Water at 4,137 bar must cross a robot's elbow joint, which swings 255°, without a moving seal. With the elbow 8° from one end of its swing, clamps on the two links hold 6.35 mm tube on parallel lines 128 mm either side of the joint's axis and 63 mm apart along it; they sit 187 and 140 mm from the axis, on the same side, and the pipe unions follow at 245 and 198 mm. Tube comes in 6 m lengths, the unions take 60° cones with threaded collars, spray is constant, and the line needs 1,000 of these a year.

The tube itself is the spring: a coil round the joint's axis opens and closes as the elbow swings. It is wound to be relaxed at mid-swing, so it turns only 127.5°, or 2.23 rad, each way.

- In the given pose it has 4.5 turns of 128 mm radius. That puts about 3,950 mm of tube between the clamps and bends it to 193,000 × 3.175 × 2.23 / 3,950 = 345 MPa.
- One turn fewer would leave 3,140 mm and raise that to 435 MPa.
- The given pose is 119.5° tighter than mid-swing. Wound to that shape, the coil would have to open by 247°, or 4.31 rad, and bend to 670 MPa. So it is wound, and modelled, in its free shape: 4.17 turns of 138.7 mm radius and 15.1 mm pitch, from the same length of tube.
- At mid-swing the middle of this wider coil stands 12 mm off the joint's axis. With legs 6 mm shorter than the unions' distances, both ends then lie in their clamps and unions without strain, so the coil is fitted in that position.
- With its legs the coil uses about 4 m of the 6 m length.
- In the given pose the pitch is 14 mm, which fills the 63 mm and leaves over 7 mm between turns.
- The wall is 2.1 mm, round a bore of 2.15 mm.
- The 316 is ordered cold-drawn to 830 MPa yield, because plain annealed tube would not stand pressure and bending together.
- Both ends are straight, so clamps and unions grip unbent tube.

The model, in CadQuery:

```python
"""Elbow coil in its free shape, to which it is wound: relaxed at mid-swing. Sprung into the given pose, it has 4.5 turns of about 128 mm radius and 14 mm pitch."""

import math
import cadquery as cq


def polar(radius, angle):
    return (radius * math.cos(math.radians(angle)), radius * math.sin(math.radians(angle)))


WATER_TUBE = 6.35
WATER_WALL = 2.1
TUBE_CONE = 2.2
TIP_GAP = 6
COIL_3 = (138.7, 15.115, 4.168, 238.8, 191.8)  # the legs allow for the coil's middle, 12 off the joint's axis at mid-swing
CONE = math.tan(math.radians(30))


def coned_tube(path, ends, d=WATER_TUBE, wall=WATER_WALL):
    """High-pressure tube along a path, with a cone beyond each of its ends."""
    cone = (
        cq.Workplane("XZ")
        .polyline([(d / 2 - wall, 0), (d / 2, 0), (d / 2 - TUBE_CONE * CONE, TUBE_CONE), (d / 2 - wall, TUBE_CONE)])
        .close()
        .revolve(360, (0, 0, 0), (0, 1, 0))
    )
    cones = cone.newObject([cone.val().moved(end.location) for end in ends])
    return (
        cq.Workplane(ends[0])
        .circle(d / 2)
        .circle(d / 2 - wall)
        .sweep(path, isFrenet=True, transition="transformed")
        .union(cones, glue=True)
    )


radius, pitch, turns, first, last = COIL_3

count = math.ceil(4 * turns)
share, short = turns / count, TIP_GAP + TUBE_CONE
step = pitch * share
winding = [
    cq.Wire.makeHelix(pitch, step, radius)
    .moved(cq.Location((0, 0, k * step), (0, 0, 1), 360 * k * share))
    .Edges()[0]
    for k in range(count)
]
start = cq.Vector(radius, 0, 0)
end = cq.Vector(*polar(radius, 360 * turns), pitch * turns)

heading = 360 * turns + 90
first_tip = start - cq.Vector(0, first - short, 0)
last_tip = end + cq.Vector(*polar(last - short, heading), 0)

path = cq.Wire.assembleEdges([cq.Edge.makeLine(first_tip, start), *winding, cq.Edge.makeLine(end, last_tip)])
ends = [
    cq.Plane(first_tip, normal=(0, -1, 0)),
    cq.Plane(last_tip, normal=(*polar(1, heading), 0)),
]

result = coned_tube(path, ends)
```
